- Four of these carry the drive plate of a robot's screw lift above the lift's foot: 600 a year.
- The plate is 12 mm thick, and its underside must stand 43 mm above the foot, parallel to it, so that the screw runs true.
- At each post the plate has a 9 mm hole, and the 12 mm steel foot an M8 thread through it.
- The posts stand at x = -235 and +10, y = ±96 mm from the screw's axis. The plate's edge is 18 mm from each post's axis.
- The drive can push the screw down with 8.1 kN at its peak.
- Dry, indoors, some grease.

The screw's axis lies almost between the two posts at x = 10, so they take 235 / 245 of the thrust: 8.1 x 0.96 / 2 = 3.9 kN each. That sizes the post.

A plain sleeve, 22 mm outside and 9 mm inside, lets one long M8 screw clamp plate, post and foot together. The end face, inside its 0.5 mm chamfers, is 268 mm². The thrust adds 15 MPa to about 63 MPa from a screw tightened to 17 kN, which 6061-T6 bears easily.

Turning from bar faces both ends square and brings all four to the same 43 mm, which keeps the plate parallel. The post has no threads of its own, and either end can go down.

CAD program (FreeCAD, mm):

```python
"""Drive post."""

import FreeCAD as App
import Part
from FreeCAD import Vector

DECK_Z = 130
PAD_T = 15
PLATE = 12
MAST_FOOT_Z = DECK_Z + PAD_T
MAST_Z0 = MAST_FOOT_Z + PLATE
DRIVE_Z = 200
POST_D = 22
CLEARANCE = {2: 2.4, 2.5: 2.9, 3: 3.4, 4: 4.5, 5: 5.5, 6: 6.6, 8: 9, 10: 11, 12: 13.5}


od = POST_D
bore = CLEARANCE[8]
length = DRIVE_Z - MAST_Z0
edge = 0.5

post = Part.makeCylinder(od / 2, length).cut(Part.makeCylinder(bore / 2, length))
rims = [e for e in post.Edges if isinstance(e.Curve, Part.Circle)]

result = post.makeChamfer(edge, rims)
Part.show(result)
```
